Design the block that closes each end of an air cylinder's tube and slows the piston. Datum: the tube's end face, z positive into the tube.

- Tube: 20 mm bore, sealed by an O-ring 17.5 × 1.5.
- Piston: its face stops at z = 6.4. An 8 mm spear on it reaches z = −9.6 and runs in a lip seal 8 × 11 × 2.5.
- Outer neighbour: a boss 14.96 mm across and 2 long, with an O-ring 12 × 1.5.
- Four 3.5 mm tie rods at ±10.25 mm both ways.
- Needle valve from one side, heights from the axis: M3 × 0.35 thread from 6.6 to 9.8 and a 1.8 mm stem with a cone below, from 4.8 to a 0.5 mm tip at 3.6, all as set, about a turn and a half open. A ring 6.03 mm across is pressed in from 9.9 to a flange at 13.2.

Supply is 7 bar; trapped air averages 10 bar. Stay within 30 mm square and 20 mm between tube and neighbour. Yearly need: 600.

Trapped air must have only one way out, past the needle. I use 28 mm square 6061-T6 bar, 15 mm long, turned at both ends so that spigot, seal groove and rear recess are true to each other. The holes follow on the mill.

The spigot is 19.8 mm across and 5 long. Its groove leaves 1.2 mm for the 1.5 mm cord, a 20% squeeze. The lip seal sits behind a 1 mm land, round a 9 mm passage. The recess at the back is 3.2 mm deep, so the 2 mm boss leaves the same 1.2 mm.

A 1.5 mm by-pass runs from the spigot's face to the needle. The needle stands 4.5 mm off centre, beside the passage; on the centreline its seat, 4 mm up, would fall inside the passage. The by-pass clears the lip seal's groove by 0.6 mm. Countersinks at both faces lead the tie rods in.

The part in build123d (millimetres):

```python
"""Cushion block. The tube seats at z = 0, and the needle goes in from +y."""

import math
from build123d import *

EDGE = 0.4
BORE = 20
HEAD_W, HEAD_R = 28, 0.5
CUSHION_L = 15
LEAD_IN = 0.5
GLAND = 1.2
BOSS_D, BOSS_L = 15, 2  # the outer neighbour's boss sits in this block, on an O-ring
SPIGOT_D, SPIGOT_L = BORE - 0.2, 5
SPIGOT_GROOVE_Z, SPIGOT_GROOVE_W = 1.2, 2.1
PASSAGE_D = 9
CUSHION_CUP = (8, 11, 2.5)
CUP_PLAY = 0.5  # a groove is this much longer than its cup
CUSHION_LIP = 1  # land in front of the cushion seal
TIE_AT = 10.25
TIES = [(a * TIE_AT, b * TIE_AT) for a in (-1, 1) for b in (-1, 1)]
TIE_HOLE_D, TIE_SINK_D = 3.7, 5  # a rod enters each of its holes by a countersink
NEEDLE_AT = 4.5
RECESS_D, RECESS_DEPTH = 14, 0.8
RECESS_Z = HEAD_W / 2 - RECESS_DEPTH
NEEDLE_M, NEEDLE_PITCH = 3, 0.35  # ISO M3 x 0.35
NEEDLE_TAPPED_TO, NEEDLE_DRILLED_TO = 5, 4.4  # the tap goes three pitches past the thread of the shut needle
RETAINER_SEAT_D = 6
RETAINER_TO = 9.9
RETAINER_DRILLED_TO = 9.4
BLEED_D, BLEED_AT = 1.5, 5.2  # by-pass round the cushion seal
UP = (Align.CENTER, Align.CENTER, Align.MIN)
DOWN = (Align.CENTER, Align.CENTER, Align.MAX)
CONE = math.tan(math.radians(31))  # height of a 118 degree drill point over its radius


def section(*points):
    """Half a section through the z axis, from (diameter, z) points."""
    with BuildSketch(Plane.XZ) as sketch:
        with BuildLine():
            Polyline(*[(d / 2, z) for d, z in points], close=True)
        make_face()
    return sketch.sketch


def groove(inner, outer, z, width):
    """A square groove from z upward, between two diameters."""
    revolve(section((inner, z), (outer, z), (outer, z + width), (inner, z + width)), Axis.Z, mode=Mode.SUBTRACT)


def well(d, depth):
    """A flat-bottomed hole down from the current locations."""
    Cylinder(d / 2, depth, align=DOWN, mode=Mode.SUBTRACT)


def drilled(d, depth):
    """A hole that ends in the drill's point."""
    well(d, depth)
    with Locations(Location((0, 0, -depth), (180, 0, 0))):
        Cone(d / 2, 0, d / 2 * CONE, align=UP, mode=Mode.SUBTRACT)


def sink(d, size):
    """A 45 degree chamfer at the mouth of a hole."""
    Cone(d / 2, d / 2 + size, size, align=DOWN, mode=Mode.SUBTRACT)


def tapped(d, pitch, depth, drill_depth):
    """A blind thread and the rest of its core hole."""
    well(d, depth)
    drilled(core(d, pitch), drill_depth)


def core(d, pitch):
    """The tap drill."""
    return round(d - pitch + 0.01, 1)


def facing(at, way):
    return Plane(at, z_dir=way)


def square(length):
    """The square bar, down from z = 0."""
    with BuildSketch() as bar:
        RectangleRounded(HEAD_W, HEAD_W, HEAD_R)
    extrude(bar.sketch, amount=-length)


def tie_sinks(z, way, d):
    """The lead-ins of the four tie rod holes, in the face at z."""
    with Locations(*[facing((x, y, z), (0, 0, way)) for x, y in TIES]):
        sink(d, (TIE_SINK_D - d) / 2)


cup_groove = CUSHION_CUP[2] + CUP_PLAY
with BuildPart() as block:
    square(CUSHION_L)
    revolve(section((0, 0), (SPIGOT_D, 0), (SPIGOT_D, SPIGOT_L - LEAD_IN), (SPIGOT_D - 2 * LEAD_IN, SPIGOT_L), (0, SPIGOT_L)), Axis.Z)
    groove(BORE - 2 * GLAND, BORE, SPIGOT_GROOVE_Z, SPIGOT_GROOVE_W)
    with Locations((0, 0, SPIGOT_L)):
        well(PASSAGE_D, SPIGOT_L + CUSHION_L)
        sink(PASSAGE_D, EDGE)
    groove(0, CUSHION_CUP[1], SPIGOT_L - CUSHION_LIP - cup_groove, cup_groove)
    with Locations(facing((0, 0, -CUSHION_L), (0, 0, -1))):
        well(BOSS_D, BOSS_L + GLAND)
        sink(BOSS_D, EDGE)
    with Locations(*TIES):
        well(TIE_HOLE_D, CUSHION_L)
    tie_sinks(0, 1, TIE_HOLE_D)
    tie_sinks(-CUSHION_L, -1, TIE_HOLE_D)
    # needle valve: recess, the retainer's bore, thread, seat, and the by-pass from the cylinder
    with Locations(facing((NEEDLE_AT, HEAD_W / 2, -CUSHION_L / 2), (0, 1, 0))):
        well(RECESS_D, RECESS_DEPTH)
        with Locations((0, 0, -RECESS_DEPTH)):
            well(RETAINER_SEAT_D, RECESS_Z - RETAINER_TO)
            well(RETAINER_SEAT_D - 0.2, RECESS_Z - RETAINER_DRILLED_TO)
            sink(RETAINER_SEAT_D, 0.2)
            tapped(NEEDLE_M, NEEDLE_PITCH, RECESS_Z - NEEDLE_TAPPED_TO, RECESS_Z - NEEDLE_DRILLED_TO)
            drilled(BLEED_D, RECESS_Z - 0.5)
    with Locations((NEEDLE_AT, BLEED_AT, SPIGOT_L)):
        drilled(BLEED_D, SPIGOT_L + CUSHION_L / 2 - 0.5)

result = block.part
```
